Three stacked blocks have to be joined at one point by a single push-in piece. Heights are from the joint plane between the first and second block.

The blocks are 7.8 mm thick at 8.0 mm pitch, so one lies below the datum and two above. Each has a 4.9 mm hole, widening slightly to a recess 6.2 mm wide and 0.8 mm deep at both faces. The pitch leaves 0.2 mm between blocks, with the datum midway, and they must lie parallel.

During building, the second block must already hold before the third goes on. In use the worst joint pulls with 7.5 N and shears with 6 N. A child must still get it apart by hand, so aim for less than 20 N a block, and the joint shouldn't rattle. Expect many rebuilds. Each robot takes twelve: 240,000 a year.

It is a hollow acetal pin, 4.8 mm in diameter, from 7.9 mm below the datum to 15.9 mm above. Acetal springs back after many rebuilds, and injection moulding suits the number.

A 6.0 mm collar at the datum, 1.8 mm thick, fills the two facing recesses and the 0.2 mm gap, so the first two blocks lie parallel at their pitch. The third has no collar under it and can be pressed 0.2 mm lower, flat on the second. Lips of 5.3 mm at both ends spring out in the outer recesses. Ramps of 29 degrees on the way in and 35 on the way out let them snap in and pull out; I estimate 13 and 16 N, to be tested. Slots 6.8 mm long let the ends close.

To hold the second block alone, two tongues 1.3 mm wide are cut free in the wall, with lips at its upper recess. They bend 0.2 mm over 4.8 mm: 1.5 x 1.05 x 0.2 / 4.8² = 1.4% strain.

Small ribs, 5.0 mm across, take out the rattle. The collar has a flat for the gate, so its stub stays inside the recess.

CAD program (CadQuery, mm):

```python
"""Long pin."""

from math import radians, tan
import cadquery as cq

PITCH = 8
DRAFT = 0.6
SLOPE = tan(radians(DRAFT))
PIN_D = 4.8
PIN_BORE = 2.9
COLLAR_D, COLLAR_H = 6, 0.9
GATE_FLAT = COLLAR_D / 2 - 0.45  # a flat on a friction pin's collar keeps the gate's stub clear of the hole's recess
LIP_D, LIP_W, LIP_SPAN, LIP_RAMP = 5.3, 0.9, 3, 35  # ramped both ways, since blocks come apart: about 13 N in and 16 N out
LEG = 7.9
SLOT_W, SLOT_L = 1, 6.8  # long, so that the halves strain under 1.5% as they pass a hole
CATCH_W, CATCH_GAP, CATCH_ROOT = 1.3, 0.6, 2.6  # the long pin's middle catch
RIB_D, RIB_W, RIB_L = 5, 0.6, 0.9  # ribs that take out the shake; the lips do the holding
ON_FLOOR = (True, True, False)


def turned(*outline):
    """A solid of revolution about z, from (radius, z) corners."""
    return cq.Workplane("XZ").polyline(outline).close().revolve(360, (0, 0, 0), (0, 1, 0))


def cross(across, rib, height):
    return (
        cq.Workplane("XY")
        .box(2 * across, rib, height, centered=ON_FLOOR)
        .union(cq.Workplane("XY").box(rib, 2 * across, height, centered=ON_FLOOR))
        .intersect(cq.Workplane("XY").circle(across / 2).extrude(height))
    )


def lipped(top):
    r = PIN_D / 2
    rise = (LIP_D - PIN_D) / 2 / tan(radians(LIP_RAMP))
    return turned((0, 0), (r, 0), (r, top - LIP_W), (LIP_D / 2, top - LIP_W + rise), (r - 0.05, top), (0, top))


def leg(layers=1):
    """One end of a pin, from z = 0 up: collar, shank and a ramped lip behind its last layer. It is slotted along y, and the lip is cut back at its flanks, so that the halves close along x without wedging."""
    end = LEG + (layers - 1) * PITCH
    flanks = (
        cq.Workplane("XY")
        .slot2D(LIP_D + 0.04, PIN_D + 0.04)
        .extrude(end)
        .intersect(cq.Workplane("XY").box(2 * LIP_D, LIP_SPAN, end, centered=ON_FLOOR))
        .union(cq.Workplane("XY").circle(PIN_D / 2 + 0.02).extrude(end))
    )
    body = lipped(end).intersect(flanks)
    body = body.union(cq.Workplane("XY").circle(COLLAR_D / 2).extrude(COLLAR_H))
    if layers > 1:
        # two tongues in the wall catch the middle layer
        tongue = cq.Workplane("XY").box(CATCH_W, 2 * LIP_D + 1, LEG, centered=ON_FLOOR)
        gap = (
            cq.Workplane("XY", origin=(0, 0, CATCH_ROOT))
            .box(CATCH_W + 2 * CATCH_GAP, 2 * LIP_D, LEG - CATCH_ROOT + CATCH_GAP, centered=ON_FLOOR)
            .cut(tongue)
        )
        body = body.union(lipped(LEG).intersect(tongue)).cut(gap)
    for n in range(layers):
        body = body.union(cross(RIB_D, RIB_W, RIB_L).translate((0, 0, COLLAR_H + n * PITCH)))
    slot = cq.Workplane("XZ", origin=(0, 0, end)).slot2D(2 * SLOT_L, SLOT_W, 90).extrude(LIP_D, both=True)
    return body.cut(slot)


def pin_core(layers, way):
    """Half of a pin's bore, drafted from the pin's middle toward one end."""
    middle, length = (layers - 1) * PITCH / 2, (layers + 1) * PITCH / 2
    waist_r, end = PIN_BORE / 2 - length * SLOPE, middle + way * length
    return turned((0, middle), (waist_r, middle), (PIN_BORE / 2, end), (0, end))


layers = 2

part = leg(layers).union(leg().rotate((0, 0, 0), (0, 1, 0), 180))
for way in (-1, 1):
    part = part.cut(pin_core(layers, way))

result = part.cut(
    cq.Workplane("XY", origin=(GATE_FLAT, 0, 0)).box(COLLAR_D, COLLAR_D, 2 * COLLAR_H, centered=(False, True, True))
)
```
